A small tracked robot needs a cover that holds its two motors down in their channel and carries its circuit boards and 200 g of payload. Take the motor axis as y = 0, rearward positive, and the robot's middle as x = 0. The deck below is 64 mm wide from y = 0 to 67; the channel is 75 long and 15.4 wide about the axis, which lies 5 mm under the deck's top. Screws, 2.18 in diameter, come at (±24.8, -10.1), (±27.2, 53.8), (±22.2, 9.8) and (0, 53.8). The first pair also holds the tabs of the robot's blade, on top of the cover. The idlers' bolts end at (±30.9, 48), in notches that are open to the deck's top. Leads rise from the motors at x = ±12, y = ±4. Battery contacts 12.2 wide go in from above at (±22.2, 64), one with a spring 6.6 wide, and 5.4 at its tip, reaching forward to y = 56.2. Beyond x = ±34, pegs sweep round the axis at a radius of 10.7. Each motor stalls at 0.155 N m. The yearly number is 4,000, used indoors.

Everything this plate does lies in its outline, so it is a flat sheet, laser cut from black acrylic with no tool to pay for.

The pegs settle the thickness. At 1.6 mm the plate's upper corner lies √(7.7² + 6.6²) = 10.1 mm from the motor axis, 0.6 clear of them. A 3 mm sheet would reach 11.1 and be struck.

Two slots, 5.6 mm wide and open to the front, let the plate go on over motors whose leads are already soldered. T-shaped openings at the rear pass the battery contacts. The spring must be pressed back 1 mm as it goes in, since its tip is 5.4 wide and the opening's round end has that width only from y = 57.1. Acrylic cracks from sharp inner corners, so every one is rounded. The two front ears run into the edge with 1.5 mm fillets, and so do the sides at (±32, 7.7), where the fillet ends at x = ±33.5, 0.5 short of the pegs. The four corners of each T's crossbar have a radius of 0.5 mm, which the contacts still pass: at y = 64 the crossbar keeps its full width of 12.8 for their 12.2.

All holes are 2.6 mm, which leaves 0.4 for a moulded deck and a cut sheet to agree. A grid of five columns, with four rows 12 mm apart, takes three of the screws and leaves its other holes to the payload. There is also a notch in each side at y = 48 and one in the middle of the front.

CAD program (CadQuery, mm):

```python
"""Mounting plate."""

import cadquery as cq

SIDES = (1, -1)  # left, right
WHEELBASE = 48
CUT_HOLE = 2.6  # in plate and blade, where laser and mould must agree
CELL_PITCH = 14.8
CELL_XS = [k * CELL_PITCH for k in (1.5, 0.5, -0.5, -1.5)]
BODY_W = 64
REAR_Y = 67
TROUGH_L = 75
TROUGH_W = 15.4
MOTOR_X = TROUGH_L / 2
EAR_X = 24.8
EAR_Y = -10.1
EAR_R = 4
TIP_NOTCH_X, TIP_NOTCH_W = 29.4, 3.8
HOLE_XS, HOLE_Y, HOLE_PITCH, HOLE_ROWS = (-27.2, -CELL_PITCH, 0, CELL_PITCH, 27.2), 17.8, 12, 4
GRID = [(x, HOLE_Y + k * HOLE_PITCH) for x in HOLE_XS for k in range(HOLE_ROWS)]
POCKET_FRONT_Y = 9.8
POCKET_REAR_Y = 63
POCKETS = [(x, POCKET_FRONT_Y) for x in CELL_XS] + [(x, POCKET_REAR_Y) for x in CELL_XS[1:3]]
EARS = [(s * EAR_X, EAR_Y) for s in SIDES]
TEE_W, TEE_Y, TEE_ROUND_D, TEE_ROUND_Y = 12.8, (61.9, 64.6), 7.6, 59.8
TEE_CORNER_R = 0.5  # acrylic cracks from sharp inner corners
PLATE_T = 1.6
LEAD_SLOT_X, LEAD_SLOT_W, LEAD_SLOT_END = 13.6, 5.6, 6.2
MID_NOTCH_W, MID_NOTCH_END, MID_NOTCH_R, EDGE_FILLET = 12, -0.3, 3, 1.5


def middle(span):
    return (span[0] + span[1]) / 2


def size(span):
    return abs(span[1] - span[0])


def rounded_blocks(points, width, height, radius):
    """Plate-thick blocks with rounded corners, centred on the points."""
    return (
        cq.Workplane("XY")
        .pushPoints(points)
        .rect(width, height)
        .extrude(PLATE_T)
        .edges("|Z")
        .fillet(radius)
    )


def tee_openings():
    """The ways in for the two single contacts, in deck and plate."""
    xs = (CELL_XS[0], CELL_XS[-1])
    neck = (TEE_ROUND_Y, TEE_Y[0] + 1)
    return (
        rounded_blocks([(x, middle(TEE_Y)) for x in xs], TEE_W, size(TEE_Y), TEE_CORNER_R)
        .pushPoints([(x, TEE_ROUND_Y) for x in xs])
        .circle(TEE_ROUND_D / 2)
        .extrude(PLATE_T)
        .pushPoints([(x, middle(neck)) for x in xs])
        .rect(TEE_ROUND_D, size(neck))
        .extrude(PLATE_T)
    )


def is_inner_corner(edge):
    c = edge.Center()
    return abs(abs(c.y) - TROUGH_W / 2) < 0.01 and abs(c.x) < MOTOR_X - 1


plate = (
    cq.Workplane("XY")
    .moveTo(0, REAR_Y / 2)
    .rect(BODY_W, REAR_Y)
    .extrude(PLATE_T)
    .union(cq.Workplane("XY").rect(TROUGH_L, TROUGH_W).extrude(PLATE_T))
    .union(cq.Workplane("XY").pushPoints(EARS).circle(EAR_R).extrude(PLATE_T))
    .union(
        cq.Workplane("XY")
        .pushPoints([(x, y / 2) for x, y in EARS])
        .rect(2 * EAR_R, -EAR_Y)
        .extrude(PLATE_T)
    )
)

# Inner corners beside the ears, and where the sides meet the wider front
plate = plate.edges("|Z").filter(is_inner_corner).fillet(EDGE_FILLET)

# Slots over the motors' tags, the middle notch, and notches over the idler bolts
lead_slots = (
    cq.Workplane("XY")
    .pushPoints([(s * LEAD_SLOT_X, LEAD_SLOT_END - TROUGH_W) for s in SIDES])
    .slot2D(2 * TROUGH_W, LEAD_SLOT_W, 90)
    .extrude(PLATE_T)
)
mid_notch = rounded_blocks([(0, MID_NOTCH_END - TROUGH_W / 2)], MID_NOTCH_W, TROUGH_W, MID_NOTCH_R)
tip_notches = rounded_blocks(
    [(s * BODY_W / 2, WHEELBASE) for s in SIDES], BODY_W - 2 * TIP_NOTCH_X, TIP_NOTCH_W, 0.8
)
plate = plate.cut(lead_slots).cut(mid_notch).cut(tip_notches).cut(tee_openings())

holes = cq.Workplane("XY").pushPoints(GRID + POCKETS + EARS).circle(CUT_HOLE / 2).extrude(PLATE_T)
result = plate.cut(holes)
```
